- An M10 stop bolt passes down through a 13.1 mm wide slot in a 22.2 mm thick rail, near a wearer's hip. This part seats the bolt's nut (16 mm across flats) on the rail's underside.
- It also gives the laboratory a spare eye for hooks up to 7 mm, at least 40 mm below the rail and on the wearer's side of the bolt.
- A carriage comes up to the bolt along the slot. On that side, nothing may reach more than 10 mm from the bolt's axis.
- A socket must still reach the nut: keep 13 mm round the axis free below the seat.
- Load on the eye: 50 N in any direction.
- Dry, indoors. Two needed a year.

A seat and an eye at right angles call for one bent strip: 3.04 mm 5052-H32, which bends cold without cracking at a 4 mm inside radius. It is cut on the laser with both holes in the flat, bent once and deburred.

The strip is 19 mm wide and crosses the 13.1 mm slot. Its short end reaches 9.5 mm past the bolt's axis, which leaves about 3 mm of bearing beyond the slot, and its rounded outline stays within 10 mm of the bolt toward the carriage. The bend starts 15 mm from the bolt's axis, so a socket fits over the nut.

The eye is 7.5 mm and sits 44 mm below the rail. With 50 N pulling square to the leg, the strip beside the nut sees 50 × 44 / (19 × 3.04² / 6) = 75 MPa, under half of the alloy's yield. Corners of 9 mm radius round both ends, which leaves nothing sharp near the wearer.

The part in CadQuery (millimetres):

```python
"""Rail tab, drawn upside down: z = 0 lies on the rail's underside and z points down from it. The bolt's axis is x = y = 0, and x points to the wearer's side."""

import cadquery as cq

TAB_T = 3.04
CLEAR = {3: 3.4, 4: 4.5, 5: 5.5, 6: 6.6, 10: 11}  # clearance holes
WIDTH, CORNER = 19, 9
TAIL, REACH, BEND_R, DROP = 9.5, 15, 4, 48  # behind the bolt, from the bolt to the bend, inside radius, beyond the bend

bend_end = TAB_T + BEND_R
x = REACH + bend_end
z = bend_end + DROP

result = (
    cq.Workplane("XZ")
    .moveTo(-TAIL, 0)
    .lineTo(REACH, 0)
    .tangentArcPoint((x, bend_end), relative=False)
    .lineTo(x, z)
    .lineTo(x - TAB_T, z)
    .lineTo(x - TAB_T, bend_end)
    .tangentArcPoint((REACH, TAB_T), relative=False)
    .lineTo(-TAIL, TAB_T)
    .close()
    .extrude(WIDTH / 2, both=True)
    .edges("(|Z and <X) or (|X and >Z)")
    .fillet(CORNER)
    .faces("<Z")
    .workplane(origin=(0, 0, 0))
    .hole(CLEAR[10], TAB_T)
    .faces(">X")
    .workplane(origin=(x, 0, z - 11))
    .hole(7.5, TAB_T)
)
```
